In each fork of a pallet truck a load roller hangs on a swinging arm made of two parallel plates. This part joins the plates at the arm's pivot and holds the pivot shaft, which must turn with the arm.

From the middle of the pivot: the plates are 12 mm thick and centred 55 mm out on each side. The shaft is 20 mm thick and runs in bushes centred 76.5 mm out, whose flanges are 130 mm apart. The plates bring in 23 kN forward and 6 kN upward in all. A rod's eye of 16.5 mm radius swings past, its centre 34 mm from the pivot. A fitter must be able to lock the shaft from below, and to free it again for new bushes. The place is dusty and close to the floor. 600 a year.

Round stock suits a part that holds a shaft and passes through two plates, so I turn it from thick-walled S355 tube, 30 mm outside and 20 mm inside. The passing eye allows a radius of 17.5 mm at most; 15 mm leaves 2.5 mm clear.

The total force is 23.8 kN, or 11.9 kN a plate, acting 21.5 mm inside each bush. That bends the tube by 256 N·m. Its 2,130 mm³ would carry this alone at 120 MPa, and the shaft inside helps.

At 128.4 mm long it has 1.6 mm of play between the bush flanges and stands 3.2 mm proud of each plate, where a weld can run round.

A 6 mm cross hole in the middle takes a spring pin through tube and shaft. It is upright, so the fitter drives the pin from below. Bore and hole are finished after welding.

The model, in build123d:

```python
"""Arm tube. z runs along the pivot from its middle, and x points up."""

from build123d import *

FORK_W = 173
FORK_T = 5
PIN = 20
ARM_TUBE = 30
PAD_T = 15
PAD_X = FORK_W / 2 - FORK_T - PAD_T
ARM_TUBE_L = 2 * PAD_X - 4.6


def drum(d, low, high, *places, plane=Plane.XY, mode=Mode.ADD):
    """Cylinders square to a plane, from low to high."""
    with Locations(*[plane.location * Pos(*p, (low + high) / 2) for p in places or [(0, 0)]]):
        Cylinder(d / 2, abs(high - low), mode=mode)


def bore(d, low, high, *places, plane=Plane.XY):
    drum(d, low, high, *places, plane=plane, mode=Mode.SUBTRACT)


with BuildPart() as tube:
    Cylinder(ARM_TUBE / 2, ARM_TUBE_L)
    Hole(PIN / 2)
    chamfer(tube.edges().filter_by(GeomType.CIRCLE), 0.5)
    bore(6, -ARM_TUBE, ARM_TUBE, plane=Plane.YZ)

result = tube.part
```
